- A flat frame piece for a brick-built toy figure. Two cap the shoulders and two are the sides of the head.
- Datum: the middle hole, (0, 0), in mm.
- Shoulder: a 4.75 mm shaft turns at (0, 0). Axles of the same size pass at (-16, 0) and (16, 0), and may turn. A pin from a brick comes in at (0, 16).
- Head: 4.75 mm axles pass at (0, 0), (-16, 0), (16, 0) and (0, 16), and a pin at (0, 8).
- The pins are 4.78 mm across, with a collar of 6.0 x 0.8 mm that must sink in.
- Neighbours on both faces leave 4.15 mm.
- Load: 2 N at any end hole, when the toy is lifted by an arm or its head.
- Shaft speed 115 rpm, dry.
- Yearly need: 400,000.

One shape can serve both places, since all the holes fall on a T: a 32 mm bar with a 16 mm stem. I make it 3.9 mm thick, which leaves 0.25 mm for the turning parts beside it.

The five holes are 4.9 mm, so a 4.75 mm shaft runs freely, with a 6.2 x 0.8 mm counterbore on both faces for the collars. Two cross bores sit at (-8, 0) and (8, 0).

The arms of the T are 7.4 mm wide. A load at the top of the stem would bend it at its root, so a slim strut, 1.2 mm high, runs from each end of the bar up to the stem and closes the triangle.

ABS, moulded in two plates with no slides, as every hole runs straight through. Both faces are cored between the holes down to a 2 mm web, so that the thickness stays even.

The model, in CadQuery:

```python
"""Triangle."""

import math
import cadquery as cq

M = 8.0  # module: pitch of studs and holes
PLAY = 0.1  # each side of a piece stands back from the grid
DRAFT = 0.6
HOLE_D = 4.9
RECESS_D, RECESS_H = 6.2, 0.8  # its counterbore
AXLE_D, AXLE_RIB = 4.75, 1.8
CROSS_GRIP, CROSS_LAND = 0.025, 0.5  # a cross bore pinches the ribs' tips on one short land, and slides with 7 to 25 N; the kit's tools hold 0.01
CROSS_D, CROSS_RIB, LEAD_IN = AXLE_D - CROSS_GRIP, AXLE_RIB + 0.02, 0.3
THIN = 3.9
BEAM_W = 7.4
BEAM_RIM, BEAM_WEB = 1.1, 2.0
STRUT_TOP, STRUT_W = 10.5, 1.2  # where the triangle's struts meet its stem
SIDES = (-1, 1)


def polar(r, degrees):
    return r * math.cos(math.radians(degrees)), r * math.sin(math.radians(degrees))


def turned(points):
    """The solid of revolution of an (r, z) profile."""
    return cq.Workplane("XZ").polyline(points).close().revolve(360, (0, 0, 0), (0, 1, 0))


def pin_hole(length):
    """Cutter for a hole with a counterbore at each end, centred on the origin."""
    r, big, end, step = HOLE_D / 2, RECESS_D / 2, length / 2 + PLAY, length / 2 - RECESS_H
    return turned([(0, -end), (big, -end), (big - 0.04, -step), (r, -step), (r, step), (big - 0.04, step), (big, end), (0, end)])


def cross_socket(depth, land):
    """Cutter for a cross bore from its land at z = 0 to its mouth, which has a lead-in."""
    r, flank, draft = CROSS_D / 2, CROSS_RIB / 2, (depth - land) * math.tan(math.radians(DRAFT))
    side = [(flank, 0), (flank, land), (flank + draft, depth)]
    profile = side + [(-x, z) for x, z in side[::-1]]
    lead_in = turned([(0, depth - 3 * LEAD_IN), (1.0, depth - 3 * LEAD_IN), (1.3 + 2 * LEAD_IN, depth), (0, depth)])
    return (
        cq.Workplane("XZ").polyline(profile).close().extrude(M / 2, both=True)
        .union(cq.Workplane("YZ").polyline(profile).close().extrude(M / 2, both=True))
        .intersect(turned([(0, 0), (r, 0), (r, land), (r + draft, depth), (0, depth)]))
        .union(lead_in)
    )


def cross_hole(length):
    """Cutter for a cross bore right through, with its land at the origin."""
    socket = cross_socket(length / 2, CROSS_LAND / 2)
    return socket.union(socket.rotate((0, 0, 0), (1, 0, 0), 180))


def bars(width, bottom, top):
    """The triangle's base and stem, from one height to another."""
    plane = cq.Workplane("XY", origin=(0, 0, bottom))
    base = plane.slot2D(4 * M + width, width).extrude(top - bottom)
    stem = plane.center(0, M).slot2D(2 * M + width, width, 90).extrude(top - bottom)
    return base.union(stem)


def placed(tool, points):
    solid = tool.val()
    return cq.Workplane("XY").pushPoints(points).eachpoint(lambda loc: solid.moved(loc))


round_holes = [(-2 * M, 0), (0, 0), (2 * M, 0), (0, M), (0, 2 * M)]
cross_holes = [(-M, 0), (M, 0)]
r = BEAM_W / 2

# base, stem and struts
dx, dy = polar(r - 0.05, 63)
foot_x, foot_y = 2 * M + dx, dy
body = bars(BEAM_W, -THIN / 2, THIN / 2)
for s in SIDES:
    strut = (
        cq.Workplane("XY")
        .polyline([(s * foot_x, foot_y), (s * (r - 1), STRUT_TOP + 0.5), (s * (r - 1), STRUT_TOP + 0.5 - STRUT_W), (s * foot_x, foot_y - STRUT_W)])
        .close()
        .extrude(THIN / 2, both=True)
    )
    body = body.union(strut)

# cored from both faces between its holes
boss = r - 0.2
bosses = turned([(0, BEAM_WEB / 2), (boss + PLAY, BEAM_WEB / 2), (boss, THIN / 2), (0, THIN / 2)])
coring = bars(BEAM_W - 2 * BEAM_RIM, BEAM_WEB / 2, THIN / 2).cut(placed(bosses, round_holes + cross_holes))

result = (
    body.cut(coring)
    .cut(coring.mirror("XY"))
    .cut(placed(pin_hole(THIN), round_holes))
    .cut(placed(cross_hole(THIN), cross_holes))
)
```
